A bought swivel castor has to hang under each end of a cart's front bar, but its bolt pattern is wider than the bar. Design the adapter.

Datum is the swivel axis, with y outward along the bar. The bar is 40 mm wide, centred over the axis, and ends at y = 11. Its underside has a slot along the middle that takes M6 nuts anywhere inward of the end. The castor's top plate is 86 x 64 mm and 3 mm thick, the long side across the bar, with 6.6 mm holes at x ±33, y ±22. It must bolt on from below.

The wheel trails 28 mm behind the swivel and can point any way. It carries 170 N, and twice that on a bump. The path is wet concrete. Output is 60 of these a year.

Castor holes at x ±33 miss a bar that is only 40 mm wide, so the part must spread the load sideways. A flat plate does it: 92 mm wide and running from 112 mm inward to 35 mm outward.

I choose 8 mm 5052, laser-cut and left bare. That thickness lets the four castor holes be tapped M6 right through. Screws of 10 mm go in from below, pass the castor's 3 mm plate and hold in 7 mm of thread, with no nuts to reach above.

Two 6.6 mm holes at y -45 and -100 fix the plate to the slot. The nearer head clears the castor's edge by about 8 mm.

With the wheel pointing outward, the load lies 17 mm beyond the bar's end: 340 x 17 = 5.8 N m on 92 x 8² / 6 = 981 mm³, or 6 MPa.

CAD program (CadQuery, mm):

```python
"""Castor plate."""

import cadquery as cq

CLEAR = {1.6: 1.8, 3: 3.4, 4: 4.5, 5: 5.5, 6: 6.6, 8: 9}  # ISO 273 medium holes
CASTOR_PLATE = 8
CASTOR_HOLES = [(x, y) for x in (-33, 33) for y in (-22, 22)]
CASTOR_PLATE_Y, CASTOR_PLATE_SCREWS = (-112, 35), (-100, -45)  # outward from the swivel

result = (
    cq.Workplane("XY")
    .box(92, CASTOR_PLATE_Y[1] - CASTOR_PLATE_Y[0], CASTOR_PLATE, centered=(True, False, False))
    .translate((0, CASTOR_PLATE_Y[0], 0))
    .edges("|Z")
    .fillet(3)
    .faces(">Z")
    .workplane(origin=(0, 0, CASTOR_PLATE))
    .pushPoints([(0, y) for y in CASTOR_PLATE_SCREWS])
    .hole(CLEAR[6])
    .pushPoints(CASTOR_HOLES)
    .hole(6)  # M6 threads at their major diameter
)
```
